A belt from the motor turns this wheel, which drives the reels of a cassette recorder through gears. 200,000 recorders are built a year.

Heights are measured down from the chassis' underside:
- It runs on a fixed post, 1.9 mm across. The post's 3.4 mm head starts at 7.15 mm and is 0.5 mm thick.
- Belt: 1 mm round cord, centre at 6.55 mm. The motor pulley has a 2.5 mm radius at the cord's centre and turns at 1,820 rpm. This wheel must turn at 364 rpm.
- It drives two gears of module 0.5, 20 degrees: one of 52 teeth at 16.5 mm centre distance, from 3.45 to 4.55 mm down, and one of 21 teeth at 8.75 mm, from 3.15 to 4.55 mm down.
- A circuit board lies at 8.25 mm.

If a reel jams, the motor stalls at 3.1 mN m. The wheel should run quietly and without oiling.

The speeds set the belt radius: 2.5 x 1,820/364 = 12.5 mm. The centre distances set the pinion: 2 x 16.5/0.5 - 52 = 14 teeth. Pulley and pinion are one acetal moulding, which runs dry on a steel post.

The 52-tooth gear reaches to within 3 mm of the axis, so the belt disc has to lie below it. The pinion stands on an 8.2 mm hub that ends 0.25 mm under that gear.

At stall the pinion carries 3.1 x 5 = 15.5 mN m, or 4.4 N at its 3.5 mm pitch radius. A tooth's root, 0.6 x 1.45 mm, then bends with about 40 MPa, against some 65 for acetal.

The 2.0 mm bore runs along 6.95 mm of post, which keeps the wide disc from wobbling and leaves 0.2 mm of end play. A recess takes in the post's head. The disc is hollowed to a 1.1 mm web.

With the end play taken up, the lower face clears the board by 0.4 mm. The bore's 0.1 mm of play also lets the wheel tilt, and its rim then dips by 0.1 x 12.8/6.95 = 0.18 mm. That leaves only some 0.2 mm at worst, so the gate sits in a 0.3 mm well, where its stub can't touch.

The model, in CadQuery:

```python
"""Drive pulley.

z runs up from the recorder's back face; the chassis' underside is at CHASSIS_Z.
"""

from math import acos, cos, pi, radians, sin, sqrt
import cadquery as cq

DRAFT = 0.6
FLOAT = 0.1
CHASSIS_Z = 13.05
POST_HEAD = 3.4
BORE = 2
MODULE = 0.5
FACE = 1.1
BACKLASH = 0.2
PINION_N = 14
WHEEL_Z = 8.5
PULLEY_Z = 5.3
PULLEY_H = 2.4
CORD = 1
BELT_Z, PULLEY_TOP = PULLEY_Z + PULLEY_H / 2, PULLEY_Z + PULLEY_H
DRIVE_R = 12.5
DRIVE_HUB_Z = PULLEY_Z + 0.7
WELL = (3.4, 0)
WELL_D = 1.8
WELL_DEPTH = 0.3


def level(z):
    return cq.Workplane("XY", origin=(0, 0, z))


def teeth(count, z0, z1):
    """Involute spur teeth, 20 degrees; one points along x."""
    pitch = MODULE * count / 2
    base, root, tip = pitch * cos(radians(20)), pitch - 1.55 * MODULE, pitch + MODULE

    def involute(q):
        return sqrt((q / base) ** 2 - 1) - acos(base / q) if q > base else 0

    def at(q, side, k):
        half = (pi * MODULE - BACKLASH) / 4 / pitch + involute(pitch) - involute(q)
        angle = side * half + 2 * pi * k / count
        return q * cos(angle), q * sin(angle)

    profile = level(z0).moveTo(*at(root, -1, 0))
    for k in range(count):
        profile = (
            profile.lineTo(*at(base, -1, k))
            .threePointArc(at(pitch + 0.1, -1, k), at(tip, -1, k))
            .lineTo(*at(tip, 1, k))
            .threePointArc(at(pitch + 0.1, 1, k), at(base, 1, k))
            .lineTo(*at(root, 1, k))
        )
        if k < count - 1:
            profile = profile.lineTo(*at(root, -1, k + 1))
    return profile.close().extrude(z1 - z0)


def pulley(r):
    """A disc at belt level with a round groove."""
    groove = (
        cq.Workplane("XZ")
        .center(r + 1, BELT_Z)
        .slot2D(2 + CORD, CORD)
        .revolve(360, (-r - 1, 0, 0), (-r - 1, 1, 0))
    )
    return level(PULLEY_Z).circle(r + 0.3).extrude(PULLEY_H).cut(groove)


recess = (
    cq.Workplane("XZ")
    .polyline([
        (4.2, PULLEY_TOP),
        (DRIVE_R - 1.6, PULLEY_TOP),
        (DRIVE_R - 1.7, PULLEY_Z + 1.1),
        (4.3, PULLEY_Z + 1.1),
    ])
    .close()
    .revolve(360, (0, 0, 0), (0, 1, 0))
)
hub = level(PULLEY_TOP).circle(8.2 / 2).extrude(WHEEL_Z - 0.25 - PULLEY_TOP)
boss = level(WHEEL_Z + FACE).circle(4.1 / 2).extrude(CHASSIS_Z - FLOAT - WHEEL_Z - FACE, taper=DRAFT)
post_head = level(PULLEY_Z).circle((POST_HEAD + 0.4) / 2).extrude(DRIVE_HUB_Z - PULLEY_Z, taper=DRAFT)
well = level(PULLEY_Z).pushPoints([WELL]).circle(WELL_D / 2).extrude(WELL_DEPTH, taper=20)

result = (
    pulley(DRIVE_R)
    .cut(recess)
    .union(hub)
    .union(teeth(PINION_N, WHEEL_Z - 0.25, WHEEL_Z + FACE + 0.1))
    .union(boss)
    .cut(level(0).circle(BORE / 2).extrude(20))
    .cut(post_head)
    .cut(well)
)
```
